A folding propeller blade needs a pivot that stays tight in its hub while the blade turns freely.

The hub's deck and the plate above it are 18.3 mm apart. Both will be bored to suit this part, 5.5 mm deep. An M8 bolt runs through deck, pivot and plate and is tightened to 15 kN; that force must pass through the pivot and never reach the blade. The blade's root lies between deck and plate and turns on a bronze bush 15.8 mm long, also bored to suit.

In flight the blade pulls sideways with 5.6 kN, and its lift tilts the bush on the pivot with 100 N m. It is folded by hand, a few times a day at most. Rain gets in, and there is no lubrication. We need 1,200 a year.

A plain sleeve between hub and plate takes the bolt's force, so the blade stays free. Its length is 18.3 + 2 x 5.5 = 29.3 mm.

With an 8.4 mm bore for the bolt and 13.97 mm outside, the section is 98 mm2, and 15 kN presses it with 153 MPa. Taken as a simple beam over 18.3 mm, the blade's pull adds 14,600 N mm / 233 mm3 = 63 MPa. The tilt presses near the bush's ends, 3.9 mm from the seats, and adds 100,000 / 18.3 x 3.9 / 233 = 91 MPa. The sum of 307 MPa stays under the roughly 345 MPa yield of soft 420 stainless. A 12 mm sleeve would yield.

I turn it from 420 bar and passivate it, to slow rust under the bronze. The outside is 0.03 mm under 14 mm, to slip into 14 mm seats. All edges are broken by 0.3 mm.

The model, in build123d:

```python
"""Pivot sleeve."""

from build123d import *

UP = (Align.CENTER, Align.CENTER, Align.MIN)
EDGE = 0.3
CLEAR = {3: 3.4, 4: 4.5, 6: 6.6, 8: 8.4}  # clearance holes by screw
HUB_DECK = 73.8
SLEEVE_D, SLEEVE_PLAY, SLEEVE_DEPTH = 14, 0.03, 5.5
WASHER_T = 1
ROOT_T = 16
ROOT_PLAY = 0.3
ROOT_Z = HUB_DECK + ROOT_PLAY + WASHER_T
PLATE_Z = ROOT_Z + ROOT_T + WASHER_T
SLEEVE_L = PLATE_Z - HUB_DECK + 2 * SLEEVE_DEPTH
outside = SLEEVE_D - SLEEVE_PLAY
bore = CLEAR[8]
length = SLEEVE_L

with BuildPart() as bush:
    Cylinder(outside / 2, length, align=UP)
    Hole(bore / 2)
    chamfer(bush.edges().filter_by(GeomType.CIRCLE), EDGE)

result = bush.part
```
